A robot's head nods about a fixed crossbar. Its servo, which rides in the head, pushes against a lever on the end of that bar: this part. Five a year.
- Bar end: 7.94 mm across, with two upright flats 6 mm apart and 2.9 mm long. An M4 screw with a 9 mm washer goes into the end face, which stands 0.1 mm inside the lever's outer face.
- Link: turns on a shoulder screw with a 4 mm long M3 thread, 26 mm from the bar's axis, pointing back and 10° down.
- Stops: two rubber sleeves, 8 mm across, ride with the head, 22 mm from the axis and 54.9° above and below straight back. The lever's flanks must meet them when the head has nodded 40° up and 20° down.
- Torque: up to 2.9 N m with the servo stalled.

The lever is cut from 3 mm brass sheet. That fills the flats' length and gives the link's M3 screw six turns of thread, so no nut is needed.

Its shape follows from the stops. A 15 mm hub and a 9 mm tip, joined by straight flanks, touch each sleeve when it stands 24.9° from the lever's middle line. That is where the sleeves are at 40° up and 20° down.

The seat is broached to the bar's section with 0.05 mm of play. It is the hardest-worked spot: 2.9 N m on flats only 5.2 mm wide presses their loaded halves with over 100 MPa on average. So the lever must not rock there. Since the bar ends 0.1 mm inside the lever's face, the end screw and its washer clamp the lever itself.

The part in CadQuery (millimetres):

```python
"""Nod lever."""

import math
import cadquery as cq

JOURNAL_D = 8
LEVER_AF = 6
LEVER_PLAY = 0.05
NOD_LEVER_R, NOD_LEVER_T, NOD_LEVER_TURN = 26, 3, -10
LINK_W = 8


def polar(centre, radius, degrees):
    return centre[0] + radius * math.cos(math.radians(degrees)), centre[1] + radius * math.sin(math.radians(degrees))


LEVER_D = (2 * JOURNAL_D - 1, LINK_W + 1)


def side_web(circles, xs):
    """A web between two planes of x, drawn round two circles of (y, z, d)."""
    (y0, z0, d0), (y1, z1, d1) = circles
    lean = math.degrees(math.acos((d0 - d1) / 2 / math.dist((y0, z0), (y1, z1))))
    toward = math.degrees(math.atan2(z1 - z0, y1 - y0))
    return (
        cq.Workplane("YZ", origin=(min(xs), 0, 0))
        .moveTo(*polar((y0, z0), d0 / 2, toward - lean))
        .lineTo(*polar((y1, z1), d1 / 2, toward - lean))
        .threePointArc(polar((y1, z1), d1 / 2, toward), polar((y1, z1), d1 / 2, toward + lean))
        .lineTo(*polar((y0, z0), d0 / 2, toward + lean))
        .threePointArc(polar((y0, z0), d0 / 2, toward + 180), polar((y0, z0), d0 / 2, toward - lean))
        .close()
        .extrude(abs(xs[1] - xs[0]))
    )


pin = polar((0, 0), NOD_LEVER_R, NOD_LEVER_TURN)

bore = (
    cq.Workplane("YZ")
    .circle((JOURNAL_D + LEVER_PLAY) / 2)
    .extrude(-NOD_LEVER_T)
    .intersect(cq.Workplane("YZ").rect(LEVER_AF + LEVER_PLAY, 2 * JOURNAL_D).extrude(-NOD_LEVER_T))
)

lever = (
    side_web([(0, 0, LEVER_D[0]), (*pin, LEVER_D[1])], (-NOD_LEVER_T, 0))
    .cut(bore)
    .cut(cq.Workplane("YZ").moveTo(*pin).circle(1.5).extrude(-NOD_LEVER_T))
)

result = lever
```
